- Holds an action camera on the nose of a freestyle quadcopter, looking 25° up, with a strap the pilot can undo.
- The camera is a 38 mm cube of 120 g, set on thin foam. The webbing is 20 mm wide and goes round the camera from side to side.
- It stands on a flat deck 30 mm wide. Datum: deck surface, y forward from the frame centre. M3 threads lie beneath holes at (±12, 76) and (±12, 26) mm; the screws are 10 mm long, with 5.5 mm heads, and should enter the posts by 6 mm through the 2 mm deck.
- The flight camera's 17.5 mm lens swings up to 4 mm above the deck, between y = 67 and the nose.
- The hardest pull-up presses the camera down with 12 N.
- 1,000 a year, with changes likely as cameras change.

Cameras will change, and 1,000 a year doesn't repay a mould that would have to be recut, so I print it in PETG. It is rigid, and a hard crash may crack it.

The seat leans back 25° and is 39.5 mm long, for the cube and its foam. A 5 mm lip stops the camera in front, and a 32 mm back carries it behind. Of the 12 N, 12 × sin 25° = 5 N goes into that back. Its wall is 2.4 mm, or 1.9 mm at the shallow grip grooves, and sees about 3 MPa.

The strap runs through a cross tunnel of 21.5 × 3.4 mm, with 4 mm of plastic above it. Flanges 2 mm thick take the four screws and leave them 6 mm of thread. The niches above are 6.5 mm wide and open at the top, for a straight driver. A round scoop 5.5 mm high under the front clears the lens.

CAD program (build123d, mm):

```python
"""Cradle. Open mount for a cube action camera, which a strap through the slot holds.

The nose points to -y here, so the brief's forward y changes sign; z = 0 is the deck surface."""

from math import cos, radians, sin
from build123d import *

POST_ROWS = ((12, -76), (12, -26), (12, 31), (9.5, 73))
POSTS = [(side * x, y) for x, y in POST_ROWS for side in (1, -1)]
NOSE_NOTCH_Y = -74.8
TOP_HALF_WIDTH = 15
CRADLE_TILT, CRADLE_HALF_WIDTH, CRADLE_EDGE = 25, TOP_HALF_WIDTH, 0.8
SEAT_Y, SEAT_HEIGHT, SEAT_LENGTH = -42.7, 9.6, 39.5    # for a 38 mm cube camera on foam
TONGUE, LIP, CRADLE_WALL = 32, 5, 2.4
TONGUE_HALF = [(CRADLE_HALF_WIDTH + 0.4, 9, 0), (13.6, 23, 30), (11.5, TONGUE + 0.2, 5), (1, TONGUE + 0.2, 0)]
RIB_COUNT, RIB_PITCH, RIB_FROM, RIB_GROOVE, RIB_DEPTH = 9, 2.6, 6, (18, 1.4), 0.5
CRADLE_THROAT, CRADLE_TOE_Y, CRADLE_HEEL = (-71.8, 10.5), -74.6, (-21.6, 3.2)
LIP_HALF_WIDTH, LIP_CORNER, CHEEK_Y, CHEEK_R = 10.4, 3, (-69.5, -74.5), 10
STRAP_AT, STRAP_SLOT = (17.5, -5.8), (21.5, 3.4)          # for 20 mm webbing
CRADLE_FLANGE, CRADLE_HOLE, CRADLE_EAR = 2, 3.3, 5.9
CRADLE_NICHE = 6.5                                     # runs out at the top, for a straight driver with a shaft of up to 6 mm
SCOOP_R, SCOOP_HEIGHT = 10.2, 5.5                      # clears the lens at full tilt
UP = (Align.CENTER, Align.CENTER, Align.MIN)


def polar(radius, angle):
    return radius * cos(radians(angle)), radius * sin(radians(angle))


def turned(x, y, angle):
    c, s = polar(1, angle)
    return x * c - y * s, x * s + y * c


def flipped(corners):
    return [(-x, y, r) for x, y, r in reversed(corners)]


def outline(corners, plane=Plane.XY):
    """A polygon with a radius at each corner."""
    points = [corner[:2] for corner in corners]
    if sum(a[0] * b[1] - a[1] * b[0] for a, b in zip(points, points[1:] + points[:1])) < 0:
        points.reverse()
    with BuildSketch(plane) as shape:
        Polygon(*points, align=None)
        for x, y, radius in corners:
            if radius:
                fillet(shape.vertices().sort_by_distance((x, y, 0))[0], radius)
    return shape.sketch


def on_seat(along, up):
    """(y, height) of a point measured forward along the cradle's seat and square to it."""
    y, height = turned(-along, up, -CRADLE_TILT)
    return SEAT_Y + y, SEAT_HEIGHT + height


front = SEAT_LENGTH + CRADLE_WALL
profile = [(CRADLE_TOE_Y, 0, 0), (CRADLE_HEEL[0], 0, 0), (*CRADLE_HEEL, 1.2), (*on_seat(-CRADLE_WALL, 2), 10),
           (*on_seat(-CRADLE_WALL, TONGUE), 1), (*on_seat(0, TONGUE), 1), (*on_seat(0, 0), 1),
           (*on_seat(SEAT_LENGTH, 0), 1), (*on_seat(SEAT_LENGTH, LIP), 1), (*on_seat(front, LIP), 1),
           (*on_seat(front, -2), 5), (*CRADLE_THROAT, 12)]
tongue = Plane((0, *on_seat(0, 0)), x_dir=(1, 0, 0), z_dir=(0, *polar(1, 180 - CRADLE_TILT)))
past = CRADLE_HALF_WIDTH + 2
lip_half = [(LIP_HALF_WIDTH + 0.3, 1.2, 0), (LIP_HALF_WIDTH - 0.1, LIP + 0.2, LIP_CORNER), (1, LIP + 0.2, 0)]
ahead = on_seat(front + 2, 0)[0]
cheek = [(past, SEAT_Y, 0), (CRADLE_HALF_WIDTH + 0.1, SEAT_Y, 0), (CRADLE_HALF_WIDTH + 0.1, CHEEK_Y[0], CHEEK_R),
         (LIP_HALF_WIDTH, CHEEK_Y[1], 0), (LIP_HALF_WIDTH, ahead, 0), (past, ahead, 0)]
with BuildPart() as cradle:
    extrude(outline(profile, Plane.YZ), CRADLE_HALF_WIDTH, both=True)
    flanks = cradle.edges().group_by(Axis.X)
    fillet([edge for edge in flanks[0] + flanks[-1] if edge.center().Z > 0.1], CRADLE_EDGE)
    for half, plane in ((TONGUE_HALF, tongue), (lip_half, tongue.offset(front))):
        shoulder = half + [(1, TONGUE + 2, 0), (past, TONGUE + 2, 0), (past, half[0][1], 0)]
        for corners in (shoulder, flipped(shoulder)):
            extrude(outline(corners, plane), 2 * CRADLE_WALL, both=True, mode=Mode.SUBTRACT)
    for corners in (cheek, flipped(cheek)):   # the flanks blend into the narrow lip
        extrude(outline(corners, Plane.XY.offset(CRADLE_FLANGE)), TONGUE, mode=Mode.SUBTRACT)
    with BuildSketch(tongue):
        with Locations(*[(0, RIB_FROM + k * RIB_PITCH) for k in range(RIB_COUNT)]):
            SlotOverall(*RIB_GROOVE)
    extrude(amount=-RIB_DEPTH, taper=30, mode=Mode.SUBTRACT)
    with BuildSketch(Plane.YZ):
        with Locations(on_seat(*STRAP_AT)):
            RectangleRounded(*STRAP_SLOT, 1.2, rotation=-CRADLE_TILT)
    extrude(amount=past, both=True, mode=Mode.SUBTRACT)
    with Locations((0, NOSE_NOTCH_Y, SCOOP_HEIGHT - SCOOP_R)):
        Sphere(SCOOP_R, rotation=(90, 0, -90), mode=Mode.SUBTRACT)
    with BuildSketch():   # ears for the front screws
        with Locations(*[(x, y + CRADLE_EAR / 2) for x, y in POSTS[:2]]):
            SlotCenterToCenter(CRADLE_EAR, CRADLE_EAR, rotation=90)
    extrude(amount=CRADLE_FLANGE)
    with BuildSketch(Plane.XY.offset(CRADLE_FLANGE)):   # niches for the heads, open to the sides and upward
        for x, y in POSTS[:4]:
            SlotCenterPoint((x * 1.3, y), (x, y), CRADLE_NICHE)
    extrude(amount=2 * TONGUE, mode=Mode.SUBTRACT)
    with Locations(*POSTS[:4]):
        Cylinder(CRADLE_HOLE / 2, CRADLE_FLANGE, align=UP, mode=Mode.SUBTRACT)

result = cradle.part
```
